This part carries two driven wheels on one side of a toy rover and lets them rock over uneven ground. Take the axle line and the rover's centre plane as datum. The body's face is at 13.0 mm, and from it a 6.2 mm split peg points outward, with barbs that catch at 20.4. Two stops, 13 to 15 mm out and 5.0 to 6.2 mm off the axle line, end the rocking at ±30°, with faces 1.5 mm outside radial lines 30° either side of straight down. On the rover's right side, the rim of a small port under the peg stands 0.5 mm proud of the body's face, from 5.4 mm below the axle line downward; the rocking part has to clear it. The wheels turn on axes 16.3 mm fore and aft and 9.2 mm below; their hubs run from 23.1 to 30.6 and have 5.0 to 5.2 mm bores. Idler gears with 2.0 mm stems sit 7.3 mm fore and aft, their teeth starting at 23.1. Each wheel carries up to 6.4 N, acting 38 mm out. It is a snap-together indoor toy; 200,000 are needed yearly.

One ABS moulding combines the pivot, both wheel pegs and the idler bearings, so the gear centres cannot shift during the build. Its plate is 4.6 mm thick and cored from behind to faces of 1.2 and 1.5 mm.

A tube 9.4 mm across runs inward to 13.2, which gives the pivot a long bearing against tipping. A counterbore hides the barbs of the body's peg. A small tab under the tube meets the stops at ±30°.

The wheels snap on 5 mm split pegs with two barbs each. With 6.4 N at the tread's outer end, the foot of the slit sees 6.4 × 14.3 = 92 N mm. On a section modulus of about 7.3 mm³ that is 13 MPa, well below ABS's yield of about 40. The 1.5 mm face round the peg's root has to be load-tested. Windows through the plate let blades form the undersides of the barbs, so the tool needs no slides.

The part in build123d (millimetres):

```python
"""Bogie. X runs fore and aft and Y up from the axle line; Z points outward, and z = 0 is the plate's back, 18.3 mm from the rover's centre plane."""

import math
from build123d import *

WALL = 1.2
DRAFT = 1
FINE_DRAFT = 0.6
PLAY = 0.2  # on the diameter of a running peg
END_PLAY = 0.1
LEAD = 0.3
BARB = 0.35
BARB_WIDTH = 2.4
BARB_LENGTH = 1.6
SLIT = 1
GEARBOX_OUT = 13
PORT_RIM_HEIGHT = 0.5
PIVOT_D = 6.2
PIVOT_CATCH = 20.4
BOGIE_OUT, BOGIE_THICK, BOGIE_TUBE_D, BOGIE_COUNTERBORE = 18.3, 4.6, 9.4, 7.5
BOGIE_OUTLINE = [(11.2, 3.7), (17.6, -5.6), (11.6, -9), (8, -3.4)]
BOGIE_EYE_D = 11
BOGIE_TAB = (3, 6.2)
STUB, STUB_D, STUB_BORE = (16.3, -9.2), 5, 2.6
IDLER_X = 7.3
IDLER_STEM_D = 2
GEAR_OUT = 23.1
WHEEL_HUB_LENGTH = 7.5


def tan(angle):
    return math.tan(math.radians(angle))


WHEEL_CATCH = GEAR_OUT + WHEEL_HUB_LENGTH + 2 * END_PLAY


def outline(points, radius=0):
    points = [Vector(*p) for p in points]
    if sum(a.cross(b).Z for a, b in zip(points, points[1:] + points[:1])) < 0:
        points.reverse()
    face = Face(Wire.make_polygon(points))
    return face.fillet_2d(radius, face.vertices()) if radius else face


def rectangle(x0, x1, y0, y1, radius=0):
    return outline([(x0, y0), (x1, y0), (x1, y1), (x0, y1)], radius)


def centred(width, height, radius=0):
    return rectangle(-width / 2, width / 2, -height / 2, height / 2, radius)


def curved(*steps):
    """A closed outline: a point is reached by a line, a pair of points by an arc through the first."""
    here, edges = steps[0], []
    for step in (*steps[1:], steps[0]):
        if isinstance(step[0], tuple):
            edges.append(Edge.make_three_point_arc(here, *step))
            here = step[1]
        elif math.dist(here, step) > 1e-6:
            edges.append(Edge.make_line(here, step))
            here = step
    face = Face(Wire(edges))
    return face if face.normal_at().Z > 0 else -face


def pad(sketch, start, end, draft=0, on=Plane.XY, mode=Mode.ADD):
    """Extrudes a sketch from start to end, narrowing by the draft."""
    way = 1 if end > start else -1
    face = on.offset(start).location * (sketch if way > 0 else -sketch)
    return extrude(face, abs(end - start), dir=on.z_dir * way, taper=draft, mode=mode)


def turned(profile, at=(0, 0), on=Plane.XY, mode=Mode.ADD):
    """Revolves a profile of (radius, height) about the plane's normal."""
    place = on.location * Pos(*at)
    face = profile if isinstance(profile, Face) else outline(profile)
    return revolve(place * Rot(90, 0, 0) * face, Axis(place.position, on.z_dir), mode=mode)


def post(diameter, start, end, at=(0, 0), draft=FINE_DRAFT, chamfer=0, on=Plane.XY, mode=Mode.ADD):
    """A round post that narrows from start to end."""
    tip, back = diameter / 2 - abs(end - start) * tan(draft), math.copysign(chamfer, end - start)
    nose = [(tip, end - back), (tip - chamfer, end)] if chamfer else [(tip, end)]
    return turned([(0, start), (diameter / 2, start), *nose, (0, end)], at, on, mode)


def hole(diameter, start, end, at=(0, 0), draft=0, lead=LEAD, on=Plane.XY, mode=Mode.SUBTRACT):
    """A hole with a lead-in at its start."""
    radius = diameter / 2
    mouth = [(radius + lead, start), (radius, start + math.copysign(lead, end - start))] if lead else [(radius, start)]
    return turned([(0, start), *mouth, (radius - abs(end - start) * tan(draft), end), (0, end)], at, on, mode)


def barb_windows(diameter, catch, back, on=Plane.XY, mode=Mode.SUBTRACT):
    """The two windows under a split peg's barbs, which widen toward the back."""

    def section(height):
        grow = (catch - height) * tan(FINE_DRAFT)
        near, far, half = diameter / 2 - 0.15 - grow, diameter / 2 + BARB + 0.4 + grow, BARB_WIDTH / 2 + 0.1 + grow
        corner = math.sqrt(near ** 2 - half ** 2)
        return Pos(0, 0, height) * curved((far, -half), (far, half), (corner, half), ((near, 0), (corner, -half)))

    return [loft([on.location * Rot(0, 0, turn) * section(height) for height in (back, catch)], ruled=True, mode=mode) for turn in (0, 180)]


def split_peg(diameter, root, catch, bore, split, back, on=Plane.XY, draft=FINE_DRAFT, slit=SLIT + PLAY, height=BARB):
    """A slit peg with two barbs, pointing along the plane's normal."""
    radius, tip = diameter / 2, catch + BARB_LENGTH
    post(diameter, root, tip, draft=draft, chamfer=LEAD, on=on)
    for turn in (-1, 1):  # a barb has the peg's own curve, so that its corners pass the hole with its middle
        barb = turned([(0, catch), (radius, catch), (radius, catch + 0.4), (radius - height - 0.4, tip), (0, tip)], (turn * height, 0), on,
                      Mode.PRIVATE)
        add(barb & pad(rectangle(0, turn * diameter, -BARB_WIDTH / 2, BARB_WIDTH / 2), catch - 1, tip + 1, on=on, mode=Mode.PRIVATE))
    hole(bore, tip, split, draft=FINE_DRAFT, lead=0, on=on)
    loft([on.offset(z).location * centred(slit + 2 * (z - split) * tan(FINE_DRAFT), diameter + 1) for z in (split, tip)], ruled=True,
         mode=Mode.SUBTRACT)
    barb_windows(diameter, catch, back, on)


with BuildPart() as bogie:
    tube = GEARBOX_OUT + 2 * END_PLAY - BOGIE_OUT
    pad(outline(BOGIE_OUTLINE + [(-x, y) for x, y in BOGIE_OUTLINE[::-1]]), 0, BOGIE_THICK, DRAFT)
    post(BOGIE_TUBE_D, 0, BOGIE_THICK, draft=DRAFT)
    post(BOGIE_TUBE_D, 0, tube, draft=DRAFT)
    pad(rectangle(-BOGIE_TAB[0] / 2, BOGIE_TAB[0] / 2, -BOGIE_TAB[1], -PIVOT_D / 2), 0, tube + PORT_RIM_HEIGHT, FINE_DRAFT)
    for turn in (-1, 1):
        stub = (turn * STUB[0], STUB[1])
        post(BOGIE_EYE_D, 0, BOGIE_THICK, stub, DRAFT)
        hole(BOGIE_EYE_D - 2 * WALL, 0, BOGIE_THICK - 1.5, stub, DRAFT, 0)
        coring = [(turn * x, y) for x, y in ((10, 2.4), (10.6, 2.4), (14.4, -3.2), (11.2, -5.2), (9.4, -2.4), (10, -1))]
        pad(outline(coring), 0, BOGIE_THICK - WALL, DRAFT, mode=Mode.SUBTRACT)
        hole(IDLER_STEM_D + PLAY + 0.05, BOGIE_THICK, 0, (turn * IDLER_X, 0), FINE_DRAFT)
        split_peg(STUB_D, BOGIE_THICK, WHEEL_CATCH - BOGIE_OUT, STUB_BORE, BOGIE_THICK + 1, BOGIE_THICK - 2, Plane((*stub, 0)))
    hole(PIVOT_D + PLAY, tube, BOGIE_THICK, draft=FINE_DRAFT)
    hole(BOGIE_COUNTERBORE, BOGIE_THICK, PIVOT_CATCH - END_PLAY - BOGIE_OUT, draft=DRAFT, lead=0)

result = bogie.part
```
